Cables and a gas line run through the middle of our servo joint, and need 22 mm clear. Design the tube that shields them. It turns with the output, at up to 38 rpm, and also carries the output's encoder hub at the rear.

Seats along the tube, in millimetres from the module's rear face:

- Seal, 30 bore: 1.2 to 5.2.
- Ball bearing, 30 bore, 4 wide: from 5.8, pushed on from the rear.
- Encoder hub, 31.5 bore: 10.4 to 17.4. It slides about 0.5 mm either way for setting, then two M3 set screws at 15.1 lock it, at 0° and 270°.
- Motor shaft and cam, 33 bore: 21 to 104, at 3,838 rpm. No contact.
- Carrier, 30 bore: 108 to 119.5, pressed on from the front; it drives the tube.
- Output face: 125. The tube stays below it.

Spray reaches both ends. Quantity: 600 a year.

Drawn stainless tube, 32 outside, already is most of this part: grade 304 resists the spray, and only the ends are turned. The bore is 25, and the middle keeps its drawn 32, which leaves 0.5 of air to the fast shaft.

Every seat is stepped so that the parts pass over each other from their own end. From the rear, the seal's track is 29.96, the bearing's journal 30.01 and the hub's seat 31.49. The step at 9.8 is the bearing's shoulder. At the front, 30.04 is pressed into the carrier up to a shoulder at 108. All seats are ground in one holding, because the encoder reads any run-out as an angle.

Two milled flats, 5 long, take the set screws. They let the hub slide and still bring it back at its old angle, and the screws' marks stay below the ground seat. The tube ends at 124, 1 mm under the output face.

The part in build123d (millimetres):

```python
"""Centre tube."""

import math
from build123d import *

def polar(radius, angle):
    return radius * math.cos(math.radians(angle)), radius * math.sin(math.radians(angle))


SLIP = 0.04  # off a seal's track, which a bearing's ring passes over
SNUG = 0.01  # off a pilot that slides into its bore: held to js5, it lies within h6
TIGHT = 0.01  # on a bearing's journal: held to js5, it lies within k6
TUBE_PRESS = 0.04
LEAD = 0.4
SEAL_LEAD = 0.8
BORE_D = 25
TUBE_D = 30
TUBE_STOCK_D = 32
TUBE_Z = 0.8
TUBE_TOP = 124
CARRIER_Z = 108
TAIL_W = 4
TAIL_Z = 5.8
TAIL_TOP = TAIL_Z + TAIL_W
HUB_SEAT_D, TUBE_STEP_Z, TUBE_FLAT_R, TUBE_FLAT_W = 31.5, 18, 15.2, 5  # the output's hub slides along this seat to set its ring's gap
SET_SCREW_Z = 15.1
SET_SCREW_ANGLES = (270, 0)
TUBE_OUTSIDE = [
    (TUBE_D - SLIP, TUBE_Z, SEAL_LEAD), (TUBE_D - SLIP, TAIL_Z - 0.5),  # track of the rear seal
    (TUBE_D + TIGHT, TAIL_Z), (TUBE_D + TIGHT, TAIL_TOP),  # journal of the tail bearing
    (HUB_SEAT_D - SNUG, TAIL_TOP, 0.2), (HUB_SEAT_D - SNUG, TUBE_STEP_Z),  # its shoulder, and the seat of the encoder's hub
    (TUBE_STOCK_D, TUBE_STEP_Z), (TUBE_STOCK_D, CARRIER_Z),
    (TUBE_D + TUBE_PRESS, CARRIER_Z), (TUBE_D + TUBE_PRESS, TUBE_TOP, LEAD)]
TUBE_INSIDE = [(BORE_D, TUBE_Z, LEAD), (BORE_D, TUBE_TOP, LEAD)]


def half_section(outside, inside):
    """Both outlines as points (radius, height), with their chamfers cut; the inner one runs back to the rear."""
    corners = outside + inside[::-1]
    points = [Vector(c[0] / 2, c[1]) for c in corners]
    outer, inner = [], []
    for k, (corner, point) in enumerate(zip(corners, points)):
        neighbours = (points[k - 1], points[(k + 1) % len(points)])
        cut = [point + (n - point).normalized() * corner[2] for n in neighbours] if len(corner) > 2 else [point]
        (outer if k < len(outside) else inner).extend((p.X, p.Y) for p in cut)
    return outer, inner


def turned(outside, inside):
    """The sketch to revolve about z."""
    outer, inner = half_section(outside, inside)
    with BuildSketch(Plane.XZ) as sketch:
        Polygon(*outer, *inner, align=None)
    return sketch.sketch


def radial(angle, radius, z):
    """A place whose z points away from the axis, and whose x lies level."""
    return Plane((*polar(radius, angle), z), x_dir=(*polar(1, angle + 90), 0), z_dir=(*polar(1, angle), 0)).location


with BuildPart() as tube:
    revolve(turned(TUBE_OUTSIDE, TUBE_INSIDE), Axis.Z)
    with BuildSketch(*[Plane(radial(angle, TUBE_FLAT_R, SET_SCREW_Z)) for angle in SET_SCREW_ANGLES]):  # flats for the set screws
        Rectangle(TUBE_D / 2, TUBE_FLAT_W)
    extrude(amount=1, mode=Mode.SUBTRACT)

result = tube.part
```
